All cables and air enter a motor case through one removable plate, so the leads can be fitted on the bench. 300 a year, splashed with coolant and chips.

Datum: the centre of the case's window, u across, v up.

- Window 118 × 78 mm in a flat wall; eight M5 nuts at u = −67, 0, 67 and v = −47, 0, 47, without the centre. Washers are 12 mm wide.
- Two elbow glands, M20, with 32 mm flanges, and one M20 air union with a 23 mm hexagon. Their lock nuts, 24 mm across flats, sit inside and must pass the window.
- A folded guard of 2.5 mm steel will be welded on outside. It reaches u = ±76.25 and v = 55.75, with its upper corners bevelled.
- An M5 earth stud will be welded inside at (0, −14).
- Liquid sealant closes the joint.

The plate carries a welded guard and an earth stud, so it is weldable DC01 sheet, 2.5 mm thick, laser cut and powder coated after welding.

The guard sets the size: 154 × 112 mm holds its full footprint. That also leaves a flat land 17 to 18 mm wide round the window for the sealant, with the eight 5.5 mm screw holes in it.

The three entries are 20.5 mm holes in a triangle: the cable glands at (−37, −14) and (37, −14), the air union above them at (0, 20). The centres are at least 50 mm apart, so the 32 mm flanges leave room for a spanner. The lock nuts, nearly 28 mm over their corners, stay at least 5 mm inside the window's edge, and the whole plate can be drawn out with its fittings in place. The earth stud has its space between the two lower glands.

The model, in build123d:

```python
"""Left entry plate."""

from build123d import *

SHEET = 2.5
ENTRY = (154, 112)
GLAND_HOLE = 20.5
LEFT_GLANDS = [(-37, -14), (37, -14), (0, 20)]
ENTRY_SCREWS = [(u, v) for u in (-67, 0, 67) for v in (-47, 0, 47) if u or v]


def punch(points, d):
    with Locations(*points):
        Circle(d / 2, mode=Mode.SUBTRACT)


glands = LEFT_GLANDS
thickness = SHEET

with BuildPart() as plate:
    with BuildSketch():
        RectangleRounded(*ENTRY, 3)
        punch(ENTRY_SCREWS, 5.5)
        punch(glands, GLAND_HOLE)
    extrude(amount=thickness)

result = plate.part
```
